A screw sits at the bottom of a well in the painted PC housing of a hair curler. This piece closes the left-hand well so that the surface looks unbroken.

- Datum: the shoulder in the well, on the well's axis.
- The bore is 6.0 mm and straight for the first 3 mm, then opens by 1° a side up to the skin.
- Inside the shoulder is a 4.7 mm hole; the screw head lies 3.7 mm below.
- On the axis the skin is 8.4 mm above the shoulder. It falls at about 48° toward the housing's side and rises at about 28° toward its mouth.
- It must stay in when the tool is handled and shaken, with no tool needed to fit it.
- 200,000 a year.

The visible end has to follow a skin that slopes two ways, so the cap is cut to the housing's own surface and lies flush in only one orientation. Nothing keys it there: the round body enters the bore at any turn, and each degree off leaves a step of up to about 0.07 mm at the edge, measured along the bore. It has to be turned true by eye before it is pressed home.

It is moulded in PC, like the housing, and painted to match. The body is 5.9 mm across at the foot and narrows by 0.5° a side toward the skin, so it enters freely. Six sharp ribs, 2.8 mm long, stand out to 6.2 mm across and crush in the straight part of the bore. They take up the tolerance of both pieces and hold the cap by friction, without glue.

It is cored from the foot with a 3.6 mm hole, which leaves about 1.2 mm of wall and 1.3 mm under the visible face. A solid plug would be likely to sink there.

CAD program (FreeCAD, mm):

```python
"""Left plug. The origin is the centre of its foot, on the well's shoulder; the visible end faces -Y, the housing's side is toward -X and its mouth toward +Z."""

import FreeCAD as App
import Part
from FreeCAD import Vector
from math import hypot, radians, tan

PLAY = 0.1
DRAFT = 1
RING_TOP = 21.5
PROFILE = [(RING_TOP, 13.5), (30, 14.6), (50, 15.9), (80, 16.4), (118, 16.1), (132, 16.5), (148, 18.7), (157, 21.1), (175, 27.4),
           (184, 30.1), (194, 32), (208, 32.9), (232, 33.2), (256, 33.5), (269, 34.2), (279, 36.6), (287, 40.2), (296, 45)]  # height, radius
PLUG_X, PLUG_Z, PLUG_D = 19.6, 171.5, 6
PLUG_SEAT, PLUG_GRIP = 9, 3
CRUSH = 0.2


def eased(rows, x, column=1):
    """The value at x on a smooth curve through the rows that never overshoots them."""
    rates = [(b[column] - a[column]) / (b[0] - a[0]) for a, b in zip(rows, rows[1:])]
    slopes = [rates[0], *(2 * p * q / (p + q) if p * q > 0 else 0 for p, q in zip(rates, rates[1:])), rates[-1]]
    k = sum(row[0] < x for row in rows[1:-1])
    step = rows[k + 1][0] - rows[k][0]
    t = (x - rows[k][0]) / step
    return rows[k][column] + step * t * (rates[k] * t * (3 - 2 * t) + slopes[k] * (1 - t) ** 2 - slopes[k + 1] * t * (1 - t))


def radius(z, inset=0):
    """The housing's radius at that height, inset under its skin."""
    return eased(PROFILE, z) - inset * hypot(1, (eased(PROFILE, z + 2) - eased(PROFILE, z - 2)) / 4)


def skin(inset, bottom=RING_TOP):
    top = PROFILE[-1][0]
    return [Vector(radius(z, inset), 0, z) for z in (bottom + (top - bottom) * k / 54 for k in range(55))]


def body(inset):
    """The housing as a solid, inset under its skin."""
    line = skin(inset)
    curve = Part.BSplineCurve()
    curve.interpolate(line)
    rest = Part.makePolygon([line[-1], Vector(0, 0, line[-1].z), Vector(0, 0, RING_TOP), line[0]])
    face = Part.Face(Part.Wire([curve.toShape(), *rest.Edges]))
    return face.revolve(Vector(0, 0, 0), Vector(0, 0, 1), 360)


def post(start, wide, reach, taper):
    """A drafted round boss that starts at the point and runs toward -Y."""
    return Part.makeCone(wide / 2, wide / 2 - reach * tan(radians(taper)), reach, start, Vector(0, -1, 0))


def crush_ribs(start, seat, count, length):
    """Sharp ribs along a shaft, whose crests stand just past the seat's radius and give before the wall does."""
    centre = seat + CRUSH / 2 - 0.6
    half = 0.6 * tan(radians(60)) / 2
    crest = start + Vector(centre + 0.6, 0, 0)
    corners = [crest, start + Vector(centre - 0.3, 0, half), start + Vector(centre - 0.3, 0, -half), crest]
    rib = Part.Face(Part.makePolygon(corners)).extrude(Vector(0, -length, 0))
    return [rib.rotated(start, Vector(0, -1, 0), (180 + 360 * k) / count) for k in range(count)]


x = -PLUG_X

foot = -PLUG_SEAT

seat_centre = Vector(x, foot, PLUG_Z)

hollow = post(seat_centre, PLUG_D - 2.4, reach=20, taper=DRAFT).common(body(1.3))
cap = (
    post(seat_centre, PLUG_D - PLAY, reach=15, taper=DRAFT / 2)
    .multiFuse(crush_ribs(seat_centre, PLUG_D / 2, 6, PLUG_GRIP - 0.2))
    .removeSplitter()
    .common(body(0))
    .cut(hollow)
)

result = cap.translated(Vector(-x, -foot, -PLUG_Z))
Part.show(result)
```
